- Job: upper half of a quadcopter's centre frame. It holds four arms from above and carries the battery and nose equipment.
- Datum: aircraft centre, x left, y aft.
- Arms: they start at (0, ±33) and run outward 30° from the x axis. Each has M2.5 screws 12 and 34 mm along, 7.5 mm to either side, and a key 5.85 wide and 1.4 high from 20 to 42 mm along. Arms slide in from outside.
- Other M2.5 screws: (±18.5, -6), (±25, ±71).
- Power socket: M3 at (±12.5, 72), with two 4.2 mm leads passing down between them.
- Camera dampers: 3.5 mm necks at (±14, -112) and (±14, -77).
- On top: satellite receiver, 20 x 20, at (0, -95); battery feet, 8 mm wide, at (±18.5, 0) and (±18.5, ±18). Underneath: motor plugs at (±29.5, ±12).
- A driver must reach screws at (±10, 3) and (±10, 23) below. Two thin leads rise near (±7, -66).
- Rain drips at (±28, ±36), over 17 mm lengthwise; boards lie below.
- Load: 9.3 N upward at 202 mm along each arm.
- 3,000 a year.

The plate must be stiff and flat, with many holes in true position. I rout it from 1.5 mm 6061-T6 sheet; a flat outline at 3,000 a year needs no press tool.

One arm's thrust puts 9.3 x 190 / 22 = 80 N on its outer screw pair, so the plate stays 75 mm wide across the arm roots. That width also roofs the boards under the drips. Ahead it narrows to 38 mm, enough for receiver and dampers.

Four slots, 6 mm wide, open at the edge and end 20 mm along each arm. The key slides to that end and sets the arm's place; being 1.4 mm high, it stays below the top face.

A 27 x 49 mm window clears the driver at all four hidden screws, ends 1 mm short of the battery's feet and saves about 5 g. A 20 x 12 mm window passes the thin leads, and a 16 mm notch at the rear the power leads. Inner corners have 3 mm radii, so that an ordinary cutter can follow them.

The part in CadQuery (millimetres):

```python
"""Upper plate."""

import cadquery as cq

ARM_ROOT = 33
ARM_SWEEP = 30
CORNERS = [(-1, -1), (-1, 1), (1, 1), (1, -1)]
M25_CLEAR = 2.9
M3_CLEAR = 3.4
POWER_SOCKET_Y = 72
XT60_SCREWS = (-12.5, 12.5)
SOCKET_LUGS = (12, 34)
SOCKET_LUG_Y = 7.5
SOCKET_SCREWS = [(along, side * SOCKET_LUG_Y) for along in SOCKET_LUGS for side in (-1, 1)]
KEY_FROM = 20
KEY_TO = 42
KEYWAY_W = 6
UPPER_PLATE_T = 1.5
PLATE_CORNER_R = 3
UPPER_PLATE = [(19, -118), (19, -84), (30, -75), (30, -61), (37.5, -46), (37.5, 46), (30, 61), (30, 77), (8, 77), (8, 61)]
UPPER_WINDOWS = [(0, -67, 20, 12), (0, 2, 27, 49)]  # x, y, width, length; the second lets a driver reach the four hidden screws below
PLATE_POSTS = [(side * 18.5, -6) for side in (-1, 1)]
DECK_SCREWS = [(side * 25, end * 71) for side, end in CORNERS]
DAMPERS, DAMPER_NECK = [(side * 14, y) for side in (-1, 1) for y in (-112, -77)], 3.5
ARMS = [cq.Location((0, end * ARM_ROOT, 0), (0, 0, 1), 90 - side * (90 - end * ARM_SWEEP)) for side, end in CORNERS]
FRAME_SCREWS = [(arm * cq.Location((x, y, 0))).toTuple()[0][:2] for arm in ARMS for x, y in SOCKET_SCREWS]


def mirrored(half):
    """The whole outline, from the corners of its left half."""
    return [*half, *((-x, y) for x, y in reversed(half))]


def plate_blank(half, windows, keyed_arms, thickness):
    blank = cq.Workplane("XY").polyline(mirrored(half)).close().extrude(-thickness)
    blank = blank.edges("|Z").fillet(PLATE_CORNER_R)
    for x, y, width, length in windows:
        window = cq.Workplane("XY").center(x, y).rect(width, length).extrude(-thickness)
        blank = blank.cut(window.edges("|Z").fillet(PLATE_CORNER_R))
    keyway = (
        cq.Workplane("XY")
        .center(KEY_TO, 0)
        .slot2D(2 * (KEY_TO - KEY_FROM), KEYWAY_W)
        .extrude(-thickness)
        .val()
    )
    for arm in keyed_arms:
        blank = blank.cut(cq.Workplane(obj=keyway.moved(arm)))
        # the two corners where the keyway opens through the plate's edge
        x, y, _ = (arm * cq.Location((KEY_TO, 0, 0))).toTuple()[0]
        mouth = cq.selectors.BoxSelector((x - 5, y - 5, -thickness - 1), (x + 5, y + 5, 1))
        blank = blank.edges("|Z").edges(mouth).fillet(1)
    return blank


UPPER_HOLES = [
    (M25_CLEAR, FRAME_SCREWS + PLATE_POSTS + DECK_SCREWS),
    (M3_CLEAR, [(x, POWER_SOCKET_Y) for x in XT60_SCREWS]),
    (DAMPER_NECK, DAMPERS),
]

plate = plate_blank(UPPER_PLATE, UPPER_WINDOWS, ARMS, UPPER_PLATE_T)
for diameter, places in UPPER_HOLES:
    plate = plate.cut(cq.Workplane("XY").pushPoints(places).circle(diameter / 2).extrude(-UPPER_PLATE_T))

result = plate
```
